Four fingers of a prosthetic hand each hinge on one pivot at the knuckle. Once the finger is off the palm, it must come out from the side with small tools. 4,000 a year.

Measured from the finger's centre plane:
- Fixed knuckle foot: 3.5 mm to each side, bore Ø2.57.
- Finger's two ears: from 3.65 to 5.7 mm on each side, bores Ø2.5.
- Free space ends at 7.3 mm on one side and 7.7 mm on the other, where the palm begins. Around the axis there is 3 mm.

The worst load is 1.4 kN across the pivot, with 5 kg on the end of a straight finger. The finger swings 90°, in light grease and open to the air.

A headed pin with a clip goes in from one side and comes out again, and needs no thread in the thin ears.

Shear is mild: 1,400 N over two sections of Ø2.46 is 147 MPa. Bending decides. With contact spread evenly over foot and ears it would reach about 1,400 MPa, so a soft pin would bend. It is therefore turned from 420 stainless, hardened and ground; the full load still has to be tested.

The shank is 0.04 mm under the ears' bores, so it slides in and the finger turns freely. Between head and clip it measures 11.5 mm, 0.1 mm more than across the ears. The head is Ø3.7 × 0.7. A groove of Ø1.9 × 0.6 takes a standard 0.5 mm clip, and 1 mm of tail backs it. Overall length is 13.8 mm, inside the 15 mm available. The head must go on the side with 7.3 mm: the tail ends up to 7.4 mm from the centre plane, or 7.55 mm with the finger's 0.15 mm of side play, which clears the palm only on the 7.7 mm side.

The part in CadQuery (millimetres):

```python
"""Knuckle pin, along z with its head up.

z = 0 is the underside of the head, 5.75 from the finger's centre plane when the pin sits midway.
"""

import cadquery as cq

KNUCKLE_EARS = (3.65, 5.7)
PIVOT_D = 2.5
PLAY = 0.04

KNUCKLE_PIN = (PIVOT_D, 2 * KNUCKLE_EARS[1] + 0.1, 1.9, 0.5, 1)
PIN_HEAD = 0.7


def clevis_pin(d, grip, groove, clip, tail):
    r, head, end = (d - PLAY) / 2, d / 2 + 0.6, -grip - clip - 0.1 - tail
    profile = [(0, end), (r - 0.2, end), (r, end + 0.2), (r, end + tail), (groove / 2, end + tail), (groove / 2, -grip), (r, -grip), (r, 0),
               (head, 0), (head, PIN_HEAD - 0.2), (head - 0.2, PIN_HEAD), (0, PIN_HEAD)]
    return cq.Workplane("XZ").polyline(profile).close().revolve(360, (0, 0, 0), (0, 1, 0))


result = clevis_pin(*KNUCKLE_PIN)
```
